Each of the two suction cups on our plate gripper rides on a sprung stem. This piece fixes the stem to the gripper plate and lets it slide.

Heights are from the plate's underside, up positive. The plate is 8 mm thick, with a 14.5 mm hole. The stem is 8.94 mm across. Hanging free, its cup fitting faces up at −64 and its hose fitting faces down at 88. Both are wider than the stem, and serve as end stops: one holds the stem from falling out, the other must stop it after 28 mm of rise. A spring round the stem, 11.9 mm inside and 13.5 outside, pushes the cup fitting down from a seat at −10 with 2.5 to 7.5 N.

It hangs 20 N at most and works dry, among grinding dust. Cups must stay square to the plate. 3,000 a year.

The end stops set the length. The top is at 88, where the hose fitting rests, and the bottom at −36, which the cup fitting meets after 28 mm. That makes a tube of 124 mm.

Outside, an M14 × 1 thread from −10 to 18 passes the 14.5 mm hole and takes a thin nut on each side of the plate. Its lower end is the spring's seat. Below it the tube is 11.4 mm across, so the spring slips over it and stays centred.

The bore is 9.00 mm, 0.06 over the stem. A long guide keeps the cup square, but a 9 mm bore 124 deep is hard to hold to size. The lower 50 mm, from −36 to 14, are therefore opened to 9.5, and the 74 mm above them guide. The grinding dust decides which end is opened: while a cup is pressed in, the hose fitting stands off the top. A relief there would leave a gap of 0.28 mm round the stem open upwards, and grit would gather on its ledge at 38 and work into the guide, which has only 0.03 mm a side. With the relief at the lower end, only those 0.03 mm are open at the top, grit that gets through falls out below, and the wall round the relief is still 0.95 mm.

Brass runs dry on a steel stem without seizing and turns freely at 3,000 a year. A thin nickel coat protects the outside.

CAD program (build123d, mm):

```python
"""Cup guide."""

import math
from typing import NamedTuple
from build123d import *

PITCHES = {3: 0.5, 4: 0.7, 5: 0.8, 6: 1, 8: 1.25, 10: 1.5, 12: 1.75, 9.73: 0.907, 16.66: 1.337}
CUT = Mode.SUBTRACT


def spot(way, level, u=0, v=0):
    """The point at a level along an axis; u, v are (x, y) across Z, (x, z) across Y and (y, z) across X."""
    return Vector({"X": (level, u, v), "Y": (u, level, v), "Z": (u, v, level)}[way[-1]])


def sense(way):
    return -1 if way[0] == "-" else 1


def toward(way):
    return spot(way, sense(way))


def seated(way, level, u=0, v=0):
    """A place whose z points along way."""
    return Plane(spot(way, level, u, v), x_dir=spot(way, 0, 1), z_dir=toward(way)).location


def chamfered(profile):
    """The points of a turned profile of (radius, level) or (radius, level, chamfer)."""
    points = []
    for before, here, after in zip(profile[-1:] + profile, profile, profile[1:] + profile[:1]):
        for other in (before, after) if len(here) > 2 else ():
            share = here[2] / math.dist(here[:2], other[:2])
            points.append(tuple(h + (o - h) * share for h, o in zip(here[:2], other)))
        if len(here) == 2:
            points.append(here)
    return points


def turn(profile, axis="Z", centre=(0, 0), mode=Mode.ADD):
    section = Face(Wire.make_polygon([spot(axis, h, centre[0] + r, centre[1]) for r, h in chamfered(profile)]))
    revolve(section, Axis(spot(axis, 0, *centre), spot(axis, 1)), mode=mode)


class Holes(NamedTuple):
    """Like holes in a face that looks along way. kind: drill, tap or ream; head: a counterbore's diameter and depth."""
    name: str
    way: str
    level: float
    spots: list
    d: float
    depth: float
    kind: str = "drill"
    head: tuple = ()

    @property
    def drill(self):
        """Diameter and full depth of the drill that goes first."""
        if self.kind == "tap":
            return round(self.d - PITCHES[self.d] + 0.01, 1), self.depth + 2 * PITCHES[self.d]
        return (self.d - 0.2, self.depth + 1) if self.kind == "ream" else (self.d, self.depth)

    def places(self, lift=0):
        return [seated(self.way, self.level + sense(self.way) * lift, *s) for s in self.spots]

    def cutters(self):
        d, deep = self.drill
        steps = [(self.head[0] / 2, 0), (self.head[0] / 2, -self.head[1]), (self.d / 2, -self.head[1])] if self.head else [(self.d / 2, 0)]
        steps += [(self.d / 2, -self.depth), (d / 2, -self.depth)] if d < self.d else []
        steps += [(d / 2, -deep), (0, -deep - d / 2 * math.tan(math.radians(20))), (0, 0)]
        tool = Solid.revolve(Face(Wire.make_polygon([(r, 0, h) for r, h in steps])), 360, Axis.Z)
        return [place * tool for place in self.places()]


def machine(*features):
    for feature in features:
        add(feature.cutters(), mode=CUT)


def turned(profile, *features):
    with BuildPart() as piece:
        turn(profile)
        machine(*features)
    return piece.part


STEM_D, STEM_BELOW, STEM_ABOVE, STROKE = 9, 64, 88, 28
GUIDE_D, GUIDE_THREAD = 14, (-10, 18)
CUP_GUIDE = [(STEM_D / 2, STROKE - STEM_BELOW), (5.7, STROKE - STEM_BELOW, 0.4), (5.7, GUIDE_THREAD[0]), (GUIDE_D / 2, GUIDE_THREAD[0]), (GUIDE_D / 2, GUIDE_THREAD[1]),
             (6.2, GUIDE_THREAD[1]), (6.2, STEM_ABOVE, 0.4), (STEM_D / 2, STEM_ABOVE)]
GUIDE_RELIEF = Holes("relief below the guide bore", "-Z", STROKE - STEM_BELOW, [(0, 0)], STEM_D + 0.5, 50)  # opens downwards, so that grit falls out

result = turned(CUP_GUIDE, GUIDE_RELIEF)
```
